- What it does: holds one end of every slat in the air grille on a robot's rounded nose. There is one at each side, 60 a year.
- Nose cover: 2 mm steel, rolled to an outer radius of 620 mm. Angles are measured forward from the top of that curve.
- Air opening in the cover: from 3° to 39°, its side edge 305 mm from the centreline.
- Slats: nine, 40 × 3 mm, ending 314 mm from the centreline. Their middles lie 12 mm above the skin, evenly spaced from 4.1° to 37.9°, each tilted 20° to the skin.
- Loads: the slats' weight, two small sensors, knocks from branches and hoses.
- Environment: spray and dust.

The slats need an end plate that follows the nose, so the rail is an arc cut on edge, not a bar bent to shape. The laser gives it the cover's own 620 mm radius, and it sits on the skin without forming or fitting.

It runs from 2° to 40°. That overlaps the opening by 1°, or 11 mm, at each end, and takes in the outer edges of the first and last slats.

A tilted slat stands 40 × sin 20° + 3 × cos 20° = 16.5 mm high. A rail 24 mm high leaves nearly 4 mm above and below it for the weld. Mild steel of 6 mm welds to the 3 mm slats and the 2 mm cover, and protects the slat ends from knocks. The arc has no handed features, so left and right are one piece.

The part in CadQuery (millimetres):

```python
"""Grille rail."""

from math import cos, radians, sin
import cadquery as cq

NOSE_R = 620
GRILLE_ANGLES = (2, 40)
GRILLE_HEIGHT = 24
GRILLE_RAIL_T = 6


def polar(r, angle, centre=(0, 0)):
    return centre[0] + r * cos(radians(angle)), centre[1] + r * sin(radians(angle))


first, last = (90 - angle for angle in GRILLE_ANGLES)
low, high = ([polar(r, angle) for angle in (first, (first + last) / 2, last)] for r in (NOSE_R, NOSE_R + GRILLE_HEIGHT))

result = (
    cq.Workplane("XY")
    .moveTo(*low[0])
    .threePointArc(low[1], low[2])
    .lineTo(*high[2])
    .threePointArc(high[1], high[0])
    .close()
    .extrude(GRILLE_RAIL_T)
)
```
